In a hand punch the lever presses on the flat, hardened end of a sliding cutter. This part sits between them, so that the lever's arc doesn't drag the cutter sideways.

It turns on a hardened 5.96 mm pin across a slot 7.4 mm wide in an aluminium lever. The cutter's end is 13 mm across. At the cut it presses back with 1,440 N, up to 2 mm off its centre. Movement is a few degrees a stroke, slow, with an occasional drop of oil and some site dust. At one end of the lever's swing the tool's frame comes within 9.6 mm of the pin's centre. We build 6,000 tools a year, with one in each.

A plain wheel is enough for slow, short movement: no bush and no needles, just a hardened bore on a hardened pin.

Its diameter is 17 mm. A larger wheel lowers the contact pressure, and this one still clears the frame by 1.1 mm. The width is 7.2 mm, which leaves 0.1 mm a side in the slot. With 0.5 mm chamfers the tread bears over 6.2 mm, so the line pressure is 0.418 × √(1,440 × 210,000 / (6.2 × 8.5)) = 1,000 MPa. That calls for through-hardened bearing steel, 100Cr6.

The bore is 6.00 mm, 0.04 mm over the pin, and sees 1,440 / (6 × 7.2) = 33 MPa.

It is turned and drilled from bar, parted off, hardened, then ground in the bore and on the tread and blackened. The chamfers keep the tread's edges from digging into the cutter's end.

CAD program (CadQuery, mm):

```python
"""Roller."""

import cadquery as cq

WEB = 3.5  # half thickness of the frame's cast plate, which the lever's slot also straddles
PIN_HOLE = 6
SLOT = WEB + 0.2  # half width of the lever's slot, with room for the scatter of that plate's thickness
CHAMFER = 0.5
ROLLER_D, ROLLER_W = 17, 2 * SLOT - 0.2

result = (
    cq.Workplane("XY")
    .circle(ROLLER_D / 2)
    .extrude(ROLLER_W / 2, both=True)
    .edges("%CIRCLE")
    .chamfer(CHAMFER)
    .faces(">Z")
    .workplane()
    .hole(PIN_HOLE)
)
```
